This is the removable frame under the two brush rollers of a robot vacuum cleaner, 50,000 a year. Owners take it off without tools to clear hair.

Datum: robot centre at floor level; x left, y rearward, z up.

- Brush housing above: x -83 to 97, y -9 to 74.8, underside z 10. Only its front and left walls come down that far. The rear wall ends at z 14, with its front face at y 72.1. The gear case closes the right end outside x -83, so no wall lies over the right rail.
- Right side: two fixed lugs, tops at z 8, x -83 to -80, y 1.4 and 57.
- Left side: two sprung hooks, 10 wide, at y 19 and 54, outer face x 102.3. Their barbs point outward and hold at z 7.95.
- Rollers: axes at y 8, z 14 (radius 14) and y 43, z 21 (radius 21). Their left-hand bushes, 8 mm square at x 93 to 97.6, drop out unless held from below.
- Dirt must rise to a mouth whose lower edge is at z 26, behind y 75.
- A 170 mm rubber lip hangs from y 63.5, z 12, leaning 35 degrees rearward.
- Surrounding bay: y -12, x 106.3.

It meets rug edges and may carry 32 N.

One ABS moulding does four jobs: frame, dirt ramp, lip holder and bush retainer.

The frame lies between z 8 and 10. Its front edge slopes up over 2 mm, so that it rides onto a rug. The opening is 172 mm wide. A flat 2 mm frame would bend, so ribs 6 mm high run along the front and left side.

The right rail rests on the lugs. The left rail has two slots that end at x 102.5, where the barbs catch underneath. Pressing the hooks inward frees it.

The right rail has only the housing's front wall over it. If the ramp takes the 32 N, half of it would bend this 3.7 by 2 mm rail over 69 mm: 16 x 69 / 2.47 = about 450 MPa, where ABS breaks at about 40. So the right cheek has a step that reaches under the housing's rear wall, from z 10 to 13.8 and back to y 73.3. It meets the wall 5.3 mm behind the ramp's toe. That leaves 16 x 5.3 / 79 = 1.07 N for the front wall to hold, and the rail sees 1.07 x 69 / 2.47 = about 30 MPa. A longer step would come too near the bay's rear edge, at y 74.2, which this one clears by 0.5 mm as the head swings up. Between front wall and step the rail stays free, but there the gear case beside it reaches down to z 4 and meets a rug edge first.

Behind the rollers a ramp climbs at 60 degrees from z 12 to 25.8, just below the mouth. Its nose clears the bristles by 1.4 mm. Two cheeks carry it, and eight ribs behind it bear on the housing's rear wall. Ribs that ended at y 71.3 to 71.5 would stop 0.6 to 0.8 mm short of it; these reach y 71.8 at z 23.6, which leaves a fit of 0.2 mm. Below the nose, a face at 35 degrees takes the rubber lip.

The left rail's top, at z 10, supports the front roller's bush. A post up to z 17 supports the rear one.

The part in CadQuery (millimetres):

```python
"""Brush guard. Its right rail lies on two lugs of the gear case, its left rail on the housing's two latches."""

import cadquery as cq
from math import radians, tan

DRAFT = 0.75
GAP = 0.2  # seams and running fits
R = 160
BASE = 10
BAY_X = 106.3
HEAD = (-83, 97, -9, 74.8)  # right, left, front, rear
FLAP_AT = (8, 14)
BRISTLE_AT = (43, 21)
BUSH = 8
GUARD_Z = 8
GUARD_LATCHES = [19, 54]
GUARD_LATCH_X = 102.3
GUARD_LATCH_W = 10
RAMP_NOSE = (63.5, 12)
RAMP_TOP = (71.5, 25.8)
RAMP_RIBS = 8
REAR_FACE, REAR_FOOT = 72, 14  # the housing's rear wall: its front at the ribs' tips, and its lower end
STEP_REAR = 73.3
SQUEEGEE_LEAN = 35


def block(x0, x1, y0, y1, z0, z1, angle=0):
    """A block from z0 up to z1, narrowing on the way by the draft angle."""
    plane = cq.Workplane("XY", origin=((x0 + x1) / 2, (y0 + y1) / 2, z0))
    return plane.rect(x1 - x0, y1 - y0).extrude(z1 - z0, taper=angle)


def along_x(corners, x0, x1):
    """An outline in y and z carried along x."""
    return cq.Workplane("YZ", origin=(x0, 0, 0)).polyline(corners).close().extrude(x1 - x0)


RAMP_TOE = RAMP_NOSE[0] + (RAMP_NOSE[1] - GUARD_Z) * tan(radians(SQUEEGEE_LEAN))
RAMP_CROWN = (RAMP_TOP[0] + 0.1, RAMP_TOP[1] - 2.2)

x0, x1, y0, y1 = HEAD
(nose, _), (rear, top), front, left = RAMP_NOSE, RAMP_TOP, y0 - 2.4, BAY_X - 0.7

# the frame's leading edge slopes, to ride up on a rug
guard = along_x([(front, BASE), (front + 2, GUARD_Z), (rear + GAP, GUARD_Z), (rear + GAP, BASE)], x0 + 0.3, left)
guard = guard.cut(block(x0 + 4, x1 - 4, y0 + 2.6, y1 + 2, GUARD_Z, BASE).edges("|Z").fillet(1))
for y in GUARD_LATCHES:
    x = GUARD_LATCH_X + GAP
    guard = guard.cut(block(x - 3.3, x, y - GUARD_LATCH_W / 2 - 0.3, y + GUARD_LATCH_W / 2 + 0.3, GUARD_Z, BASE))

# ribs stiffen the front and the left rail, and locate the guard on the housing
front_rib = block(x0 + 0.5, left - GAP, front + GAP, y0, BASE, BASE + 6, DRAFT)
left_rib = block(left - 1.8, left - GAP, front + GAP, rear, BASE, BASE + 6, DRAFT)
guard = guard.union(front_rib.union(left_rib))
guard = guard.union(block(x1 - 3.8, x1 - 2.2, FLAP_AT[0] + 12, BRISTLE_AT[0] - 12, BASE, BASE + 2.5))

# the ramp that leads dirt up to the mouth stands on two cheeks, and its ribs bear on the housing's rear wall
between_cheeks = block(x0 + 4.4, x1 - 5, nose - 10, y1 + 20, GUARD_Z - 1, top + 1, DRAFT)
ramp = along_x(
    [
        RAMP_NOSE,
        (RAMP_TOE, GUARD_Z),
        (RAMP_TOE + 1.1, GUARD_Z),
        (RAMP_TOE + 1.3, RAMP_NOSE[1] + 2.3),
        (rear, top - 4.4),
        RAMP_CROWN,
        RAMP_TOP,
    ],
    x0,
    x1,
).intersect(between_cheeks)
cheeks = (
    along_x(
        [
            (nose - 1.2, GUARD_Z),
            (rear + GAP, GUARD_Z),
            (rear + GAP, BASE),
            RAMP_TOP,
            RAMP_NOSE,
            (nose - 1.2, BASE),
        ],
        x0,
        x1,
    )
    .intersect(block(x0 + 0.8, x1 - 3, 0, R, GUARD_Z, top + 1, DRAFT))
    .cut(between_cheeks)
)
guard = guard.union(ramp).union(cheeks)

foot = 0.8 - (top - GUARD_Z) * tan(radians(DRAFT))  # half the rib's width at its lower end
rib = along_x(
    [
        (RAMP_TOE + 0.5, GUARD_Z),
        (RAMP_TOE + 1.1, GUARD_Z),
        (rear - GAP, GUARD_Z + 3),
        (REAR_FACE - GAP, RAMP_CROWN[1]),
        (rear, RAMP_CROWN[1]),
        (RAMP_TOE + 0.5, RAMP_NOSE[1] + 3),
    ],
    -1,
    1,
).intersect(
    cq.Workplane("XZ")
    .polyline([(-foot, GUARD_Z), (foot, GUARD_Z), (0.8, top), (-0.8, top)])
    .close()
    .extrude(-R)
)
guard = guard.union(
    cq.Workplane("XY", origin=((x0 + x1) / 2, 0, 0))
    .rarray((x1 - x0) / (RAMP_RIBS + 1), 1, RAMP_RIBS, 1)
    .eachpoint(lambda loc: rib.val().moved(loc))
)

# a step on the right cheek reaches under the housing's rear wall, which holds it against a push from below
guard = guard.union(block(x0 + 1, x0 + 4.2, rear - 1, STEP_REAR, BASE, REAR_FOOT - GAP, DRAFT))

# the post under the bristle roller's bush
y, z = BRISTLE_AT
spread = (z - BUSH / 2 - GUARD_Z - 1) * tan(radians(DRAFT))
guard = guard.union(
    block(
        x1 - 1.8 - spread,
        x1 + 0.2 + spread,
        y - 3 - spread,
        y + 3 + spread,
        GUARD_Z + 1,
        z - BUSH / 2,
        DRAFT,
    )
)

result = guard
```
